- Wipes the rail ahead of a linear guide block at up to 1.5 m/s; dust and oily swarf, −10 to +70 °C.
- Datum, mm: x from the block's middle, y from the rail's foot, z outwards from the end cap.
- Rail: 23 wide at the foot, 20 at the head, top y 16.5, both top edges chamfered 1 mm; right side x 10, undercut from (10, 13.5) by (6.2, 8.97) and (6.2, 5.7) to (10, 3.51); left side x −10 down to y 13.4, then sloping out to (−13, 11.67); ball grooves of radius 2.48 centred on (6.80, 18.38) and (9.54, 10.03).
- Bonded to a steel plate, x ±24.3, top y 29.5, z 0 to 0.8, whose opening stays 1.5 from the rail.
- Cap's pegs reach z 1.3: a blade at (−14, 17.5), 1.2 wide in x and 2.9 high in y, and a round one at (17, 9), 2.9 across.
- A steel ring, 8 outside, z 0.8 to 2.7, sits round the grease fitting at (−1.5, 23); the fitting's head seats on it.
- Side seals end against it: x 6.9–9.2, y 4.3–5.5; x −13.0 to −10.7, y 12.0–13.2.
- Table above y 30.
- 20,000 a year.

Oil on the rail points to nitrile, and the plate is already there to carry it, so the rubber is vulcanised on in one moulding 3 mm thick.

The opening tapers. Next to the cap it clears the rail by 0.6 mm; at the outer face it is 0.25 mm smaller than the rail all round, grooves included. The lip therefore points outwards and pushes dirt ahead of it. It ends in a flat 0.3 mm wide, because a feather edge would tear and mould badly.

Two noses hang 1.25 mm below the outline and close the side seals' ends. The pegs pass through the plate into blind pockets 0.7 mm deep in the rubber, so no hole shows or leaks outside.

Round the fitting the hole is 7.7 mm, so the rubber grips the 8 mm ring. The ring stops 0.3 mm below the outer face: the head squeezes the rubber that far, then seats on steel.

CAD program (CadQuery, mm):

```python
"""Front seal."""

from math import cos, radians, sin, tan
import cadquery as cq

LEAD_IN = 0.2
LEG_Y, WING_Y = 5.5, 13.2  # undersides, right and left of the rail
CHAMFER = 1
SPIGOT_D = 3
RAIL_W = 23
RAIL_H = 16.5
RAIL_X = -1.5
NOSE_X, NOSE_Y, FLANK = RAIL_X + RAIL_W / 2, 13.5, 50
WAIST_X, WAIST_Y, FOOT_SLOPE = 6.2, 5.7, 30
BACK_X, BACK_Y = -10, WAIST_Y + WING_Y - LEG_Y  # the shoulder on its back meets a side seal as the foot's slope does
BALL_D = 4.76
GROOVE_R, GROOVE_DEPTH, UPPER_X = 0.52 * BALL_D, 0.6, 6.8
CAP_W = 48.6
CAP_TOP = 29.5
PORT = (RAIL_X, 23)
PLATE_T, SEAL_T = 0.8, 3
DOWELS, DOWEL_H = [(-14, 17.5), (17, 9)], 1.3
RING_D, SQUEEZE = 8, 0.3  # the heads press the rubber in so far before they seat on the ring
PLATE_GAP, LIP_GAP, LIP_LAND, LIP_PRESS = 1.5, 0.6, 0.3, 0.25
NOSES, NOSE_H = (-14.9, 12.3), 1.25


def polar(length, angle):
    return cq.Vector(length * cos(radians(angle)), length * sin(radians(angle)))


STAND = BALL_D / 2 - GROOVE_DEPTH
FLANK_END = cq.Vector(WAIST_X, NOSE_Y - (NOSE_X - WAIST_X) * tan(radians(FLANK)))
UPPER = cq.Vector(UPPER_X, RAIL_H + STAND)  # this row takes the downward load
LOWER = (cq.Vector(NOSE_X, NOSE_Y) + FLANK_END) * 0.5 + polar(STAND, FLANK - 90)  # this row takes lift and side load
ROWS = [(UPPER, 90), (LOWER, FLANK - 90)]  # centre, line of contact
RAIL_GROOVES = [c + polar(GROOVE_R - BALL_D / 2, contact) for c, contact in ROWS]


def patch(left, bottom, right, top, radius):
    return (
        cq.Workplane("XY")
        .moveTo((left + right) / 2, (bottom + top) / 2)
        .rect(right - left, top - bottom)
        .extrude(SEAL_T)
        .edges("|Z")
        .fillet(radius)
    )


def rail_section(gap, groove_r=GROOVE_R):
    left, slope = NOSE_X - RAIL_W, tan(radians(FOOT_SLOPE))
    foot = WAIST_Y - (NOSE_X - WAIST_X) * slope
    points = [
        (left, 0), (NOSE_X, 0), (NOSE_X, foot), (WAIST_X, WAIST_Y), FLANK_END, (NOSE_X, NOSE_Y), (NOSE_X, RAIL_H - CHAMFER),
        (NOSE_X - CHAMFER, RAIL_H), (BACK_X + CHAMFER, RAIL_H), (BACK_X, RAIL_H - CHAMFER),
        (BACK_X, BACK_Y), (left, BACK_Y - (BACK_X - left) * slope),
    ]
    outline = cq.Wire.makePolygon([cq.Vector(p) for p in points], close=True)
    s = cq.Sketch().face(outline.offset2D(gap, "intersection")[0])
    if groove_r:
        s = s.push(RAIL_GROOVES).circle(groove_r - gap, mode="s").reset()
    return s


def end_section():
    """The outline that cap, seal plate and end seal share, before the rail's opening."""
    return (
        cq.Sketch()
        .polygon([
            (-CAP_W / 2, WING_Y), (0, WING_Y), (0, LEG_Y), (CAP_W / 2, LEG_Y),
            (CAP_W / 2, CAP_TOP), (-CAP_W / 2, CAP_TOP), (-CAP_W / 2, WING_Y),
        ])
        .vertices()
        .filter(lambda v: abs(v.X) > CHAMFER)
        .chamfer(CHAMFER)
        .reset()
        .vertices()
        .filter(lambda v: abs(v.X) > CHAMFER)
        .fillet(PLATE_T)
        .reset()
    )


def make_seal_plate():
    opening = cq.Workplane("XY").placeSketch(rail_section(PLATE_GAP, 0)).extrude(PLATE_T)
    return (
        cq.Workplane("XY")
        .placeSketch(end_section())
        .extrude(PLATE_T)
        .cut(opening)
        .edges("|Z")
        .filter(lambda e: abs(e.Center().x) < CAP_W / 3)
        .fillet(PLATE_T)
    )


lip = (
    cq.Workplane("XY")
    .placeSketch(
        rail_section(LIP_GAP),
        rail_section(-LIP_PRESS).moved(cq.Location(cq.Vector(0, 0, SEAL_T - LIP_LAND))),
    )
    .loft()
)
rail = cq.Workplane("XY").placeSketch(rail_section(-LIP_PRESS)).extrude(SEAL_T)
dowels = cq.Workplane("XY").pushPoints(DOWELS).circle(SPIGOT_D / 2).extrude(DOWEL_H + LEAD_IN)
port = cq.Workplane("XY").pushPoints([PORT]).circle((RING_D - SQUEEZE) / 2).extrude(SEAL_T)

result = (
    cq.Workplane("XY")
    .placeSketch(end_section())
    .extrude(SEAL_T)
    .union(patch(NOSES[0], WING_Y - NOSE_H, 0, RAIL_H, radius=0.3))  # noses that close the side seals' ends
    .union(patch(0, LEG_Y - NOSE_H, NOSES[1], RAIL_H, radius=1))
    .cut(make_seal_plate())
    .cut(lip)
    .cut(rail)
    .cut(dowels)
    .cut(port)
)
```
